A truck's front cover weighs about 16 kg and must stay up by itself once its screws are out. Two supports near its foot carry it, one on each side, which makes 300 a year. Take x from the cover's outer face, y from the truck's centre plane and z from the floor.

The cover's inner face is at x = 2. A hook on it, 30 wide and centred at y = 170, reaches back to x = 30 and has to rest at z = 152. An M5 cover screw comes in at y = 155, z = 130. The support is held by a plate whose inner face is at y = 224 and whose front edge is at x = 20. Scanners look through below z = 108, so that space stays free. Half of the cover's weight, 80 N, rests on each hook.

Two surfaces are wanted, a level one for the hook and an upright one for the screw. One bent angle gives both. It is laser-cut from 5 mm S235, with an inside radius of 5, and 81 long.

The shelf runs back to x = 60, so 40 mm of it lie against the side plate for the weld. The hook's weight acts 54 mm from there: 80 N × 54 mm on a section 40 x 5 is about 26 MPa. The upright flange ends at z = 114, 6 mm above the scanners' view.

The 5 mm plate is thick enough to tap M5 straight into it, so no nut is needed behind the cover. The screw is off the piece's middle by 28.5 mm. I put a second tapped hole at the same distance on the other side, and the same bracket then serves left and right.

The part in OpenSCAD (millimetres):

```openscad
// Cover bracket.
//
// x and z count as on the truck; y = 0 is the piece's middle, which stands 183.5 from the truck's centre plane.

$fn = 96;
eps = 0.01;

SIDES = [-1, 1];
SKIN = 2;
HEM = 108;
FOOT_SCREW_Y = 155;
FOOT_SCREW_Z = 130;
BRACKET_TOP = 152;
CHEEK_T = 6;
CHEEK_FRONT = 20;
BRACKET_T = 5;
MAST_HALF = 230;
BAY_HALF = MAST_HALF - CHEEK_T;

BRACKET_L = BAY_HALF - FOOT_SCREW_Y + 12;

t = BRACKET_T;
low = HEM + 6;
back = CHEEK_FRONT + 40;

// Points of an arc around c, from angle a to angle b.
function arc(c, r, a, b, n = $fn / 4) =
    [for (i = [0:n]) c + r * [cos(a + (b - a) * i / n), sin(a + (b - a) * i / n)]];

// The bent strip, seen from the side: x to the rear, y up.
module profile() {
    bend = [SKIN + 2 * t, BRACKET_TOP - 2 * t];
    polygon(concat(
        [[SKIN, low]],
        arc(bend, 2 * t, 180, 90),
        [[back, BRACKET_TOP], [back, BRACKET_TOP - t]],
        arc(bend, t, 90, 180),
        [[SKIN + t, low]]
    ));
}

difference() {
    rotate([90, 0, 0])
        linear_extrude(height = BRACKET_L, center = true)
            profile();
    for (s = SIDES)
        translate([SKIN - eps, s * (BAY_HALF - BRACKET_L / 2 - FOOT_SCREW_Y), FOOT_SCREW_Z])
            rotate([0, 90, 0])
                cylinder(d = 5, h = t + 2 * eps);
}
```
